In a servo motor's rear shield, a die-cast aluminium piece with a 68 H6 bore 20.8 mm deep, this part gives the rear bearing a hard seat. The bearing, 62 mm outside and 16 wide, begins 2 mm from the open end, carries 1.44 kN and must slide along as the shaft grows, pushed by a wave washer 61.6 mm across in the last 2.8 mm. The shield goes from room temperature to 105 °C and must never let go of it, in 20,000 motors a year.

Heat decides the outside diameter. The aluminium outgrows steel by about 0.06 mm on 68 mm at 105 °C, so the liner is made 68.09 to 68.11 mm and shrunk in. At the worst limits 0.01 mm of grip is left.

C45 steel is hard enough for a bearing that creeps and slides, at a pressure of only 1,440 / (62 x 16) = 1.5 MPa. It also grows like the bearing. But the shield's squeeze eases as it warms, so the bore springs open and the sliding fit is about 0.02 mm looser at 105 °C; in bare aluminium it would be over 0.05 mm. The bore is 62.01 H6, honed to size after shrinking, since the shield squeezes it.

That leaves a wall of 3 mm. The length is the full 20.8 mm, so bearing and washer run in one bore. A chamfer of 0.5 mm at the mouth leads the bearing in, and another outside leads the liner into the shield.

CAD program (CadQuery, mm):

```python
"""Bearing liner. It is shrunk into the rear shield, and its bore is honed to size there."""

import cadquery as cq

LEAD = 0.5  # lead-in chamfers
FLANGE_T = 18
HOUSING_L = 92
REAR_AT = FLANGE_T + HOUSING_L
REAR_BEARING_OUTSIDE, REAR_BEARING_WIDTH, REAR_BEARING_AT = 62, 16, 117  # 6206
LINER_SEAT, LINER_FIT, LINER_PLAY = 68, 0.09, 0.01  # the rear bearing slides in a steel liner, H6; at 105 C the shield still grips that with 0.035
WAVE_H = 2.8
BOSS_FROM = REAR_BEARING_AT - REAR_AT - 2
SPRING_SEAT = REAR_BEARING_AT - REAR_AT + REAR_BEARING_WIDTH + WAVE_H

LINER_L, LINER_R = SPRING_SEAT - BOSS_FROM, ((REAR_BEARING_OUTSIDE + LINER_PLAY) / 2, (LINER_SEAT + LINER_FIT) / 2)

bore, outside = LINER_R
liner = (
    cq.Workplane("XZ")
    .polyline([(bore + LEAD, 0), (outside, 0), (outside, LINER_L - LEAD), (outside - LEAD, LINER_L), (bore, LINER_L), (bore, LEAD)])
    .close()
    .revolve(360, (0, 0, 0), (0, 1, 0))
)

result = liner
```
